The busbar disconnector of a 10 kV switchgear cell is built on the bench, then bolted to a sloping roof sheet. Its main frame is needed.

- Datum: the sheet at the middle bushing; x across, u up the slope, h above the sheet.
- Sheet: 620 wide, M8 bolts at x ±292, u -40 and 225.
- Three insulators stand at h 50, u 268, x 0 and ±200, each on an M12 bolt.
- Two 20 mm shafts lie at h 28, u 100 and -117. They are up to 690 long and arrive with levers welded on. The upper levers reach u 171 and swing outward.
- Bearing plates sit at x ±275, with M6 screws 27 either side of each shaft.
- A separate bushing bridge, 550 long, spans u -60 to 60, its top at h 50. Its notched ends rest on the walls at h 41.
- A drive rod's 5 kN, 346 from the middle, puts 5.6 kN on one bearing.
- 400 a year. All sizes in mm.

One sheet of 4 mm mild steel, laser cut and folded, forms two walls with feet and a top face. It holds insulators and bearings in line before the unit reaches the roof. It is zinc plated after the bridge is welded on.

The shafts are longer than the frame is wide and already carry their levers, so they can't be threaded through closed holes. Each wall has slots 24 mm wide, open at the top, and the shafts drop in. For the same reason the top is cut away over its full width up to u 190, which also frees the swinging levers.

What remains of the top carries the three insulators. Its end is folded down, which stiffens it between the walls.

The bearing screws are tapped into the walls: 4 mm gives M6 four turns, and 5600 / (2 x 6 x 4) = 117 MPa of bearing pressure. The feet point outward, where their bolts can be reached.

The model, in CadQuery:

```python
"""Bus frame. Origin: the brief's datum; y is its h, and z its u."""

import cadquery as cq

PITCH = 200
POLES = (-PITCH, 0, PITCH)
SIDES = (-1, 1)
CLEAR = {4: 4.5, 5: 5.5, 6: 6.6, 8: 9, 10: 11, 12: 13}
BUS_BOLT_X, BUS_BOLTS = 292, (-40, 225)
FRAME_T = 4
FRAME_H = 50
BUS_WALL = 275
POST_SPAN = 268
SHAFT_Y = 28
MAIN_SHAFT_Z = 100
SHAFT_SEAT = 24
BUS_EARTH_Z = -117
BEARING_SCREWS = 27
CRANK = 60

foot, start, end, top = BUS_WALL + 30, BUS_EARTH_Z - 35, POST_SPAN + 42, FRAME_H - FRAME_T
inner, outer = FRAME_T, 2 * FRAME_T  # bend radii
shafts = (MAIN_SHAFT_Z, BUS_EARTH_Z)

# Channel with outward feet
frame = (
    cq.Workplane("XY", origin=(0, 0, start))
    .moveTo(0, FRAME_H)
    .lineTo(BUS_WALL - outer, FRAME_H)
    .tangentArcPoint((outer, -outer))
    .lineTo(BUS_WALL, FRAME_T + inner)
    .tangentArcPoint((inner, -inner))
    .lineTo(foot, FRAME_T)
    .lineTo(foot, 0)
    .lineTo(BUS_WALL - FRAME_T + outer, 0)
    .tangentArcPoint((-outer, outer))
    .lineTo(BUS_WALL - FRAME_T, top - inner)
    .tangentArcPoint((-inner, inner))
    .lineTo(0, top)
    .close()
    .extrude(end - 10 - start)
    .mirror("YZ", union=True)
)

# Folded end
fold = (
    cq.Workplane("YZ")
    .moveTo(FRAME_H, end - 15)
    .lineTo(FRAME_H, end - outer)
    .tangentArcPoint((-outer, outer))
    .lineTo(outer, end)
    .tangentArcPoint((-outer, -outer))
    .lineTo(0, end - 24)
    .lineTo(FRAME_T, end - 24)
    .lineTo(FRAME_T, end - FRAME_T - inner)
    .tangentArcPoint((inner, inner))
    .lineTo(top - inner, end - FRAME_T)
    .tangentArcPoint((inner, -inner))
    .lineTo(top, end - 15)
    .close()
    .extrude(BUS_WALL - 10, both=True)
)
frame = frame.union(fold)

# Open for the levers on both shafts
opening = cq.Workplane("XY", origin=(0, FRAME_H - 4.5, start)).box(
    2 * BUS_WALL, 9, MAIN_SHAFT_Z + CRANK + 30 - start, centered=(True, True, False)
)
frame = frame.cut(opening)

# Open slots for the two shafts, and threads for their bearing plates
seats = (
    cq.Workplane("YZ")
    .pushPoints([(SHAFT_Y + 20, z) for z in shafts])
    .rect(64, SHAFT_SEAT)
    .extrude(BUS_WALL, both=True)
    .edges("|X")
    .fillet(11)
)
bearing_screws = (
    cq.Workplane("YZ")
    .pushPoints([(SHAFT_Y, z + side * BEARING_SCREWS) for z in shafts for side in SIDES])
    .circle(6 / 2)
    .extrude(BUS_WALL, both=True)
)
frame = frame.cut(seats).cut(bearing_screws)

# Holes for the posts and the bus bolts
post_holes = (
    cq.Workplane("XZ", origin=(0, FRAME_H, 0))
    .pushPoints([(x, POST_SPAN) for x in POLES])
    .circle(CLEAR[12] / 2)
    .extrude(FRAME_T)
)
bolt_holes = (
    cq.Workplane("XZ", origin=(0, FRAME_T, 0))
    .pushPoints([(side * BUS_BOLT_X, z) for side in SIDES for z in BUS_BOLTS])
    .circle(CLEAR[8] / 2)
    .extrude(FRAME_T)
)
frame = frame.cut(post_holes).cut(bolt_holes)

result = frame
```
